Two rams tilt a truck's fork apron by pushing on its lower edge. Between them and the apron goes a crosswise member, which this brief describes. y is measured from its middle.

1. It joins two tilt arms whose inner faces are 563 mm apart.
2. The rams push on its rear at y ±150, with up to 35 kN each.
3. On its front lies a plastic slide pad, 520 long, 56 high and 6 thick, on which the apron shifts sideways. Three M6 countersunk screws at y -220, 0 and 220 reach 11 mm beyond the pad.
4. A hook on the apron passes behind it, 26 mm behind the pad's rear face, and must stay free.
5. The pad wears and is replaced. 100 a year.

The rams push at two points and the pad spreads this over 520 mm, about 135 N per millimetre. Outside each ram 110 mm of pad overhangs, which bends the bar with 0.8 kN m.

The hook limits the depth to 26 mm, so I take 25 mm flat bar. With 70 mm of height the stress is about 112 MPa, a third of what S355 bears. The height also supports the whole pad, with 7 mm to spare above and below.

Rolled bar already has this section, but at this thickness it may be 1 mm over, which would take the hook's whole gap. So the bar is gauged first, and only stock of at most 25.5 mm is used. It is sawn to 563 mm, which fits between the arms, and welded there. Nothing else needs shaping.

The pad's three holes are blind, tapped M6 and 14 mm deep. They take the 11 mm of screw with some reserve and don't break through to the rear, where the hook passes. The apron covers their heads and hooks behind the bar, so it must be taken off first; then a worn pad comes off with three screws.

CAD program (CadQuery, mm):

```python
"""Pusher bar."""

import cadquery as cq

RAIL_H = 55
INNER_Y = 392
CARRIAGE_Y = INNER_Y - RAIL_H - 5
CARRIAGE_T = 25
CARRIAGE_IN = CARRIAGE_Y - CARRIAGE_T
TILT_ARM_IN = CARRIAGE_IN - CARRIAGE_T - 0.5
SLIDE_PAD_SCREWS = (-220, 0, 220)
BACK_BAR = (25, 70)


def blind(m, depth, at):
    """A tapped hole from the point at down along -x, with the drill's run-on and point."""
    d = {6: 5, 8: 6.8, 12: 10.2}[m]
    run = depth + m / 2
    return (
        cq.Workplane("XY", origin=at)
        .polyline([
            (0, 0),
            (0, m / 2),
            (-depth, m / 2),
            (-depth, d / 2),
            (-run, d / 2),
            (-run - 0.3 * d, 0),
        ])
        .close()
        .revolve(360, (0, 0, 0), (1, 0, 0))
    )


def make_pusher_bar():
    part = cq.Workplane("XY").box(BACK_BAR[0], 2 * TILT_ARM_IN, BACK_BAR[1])
    for y in SLIDE_PAD_SCREWS:
        part = part.cut(blind(6, 14, (BACK_BAR[0] / 2, y, 0)))
    return part


result = make_pusher_bar()
```
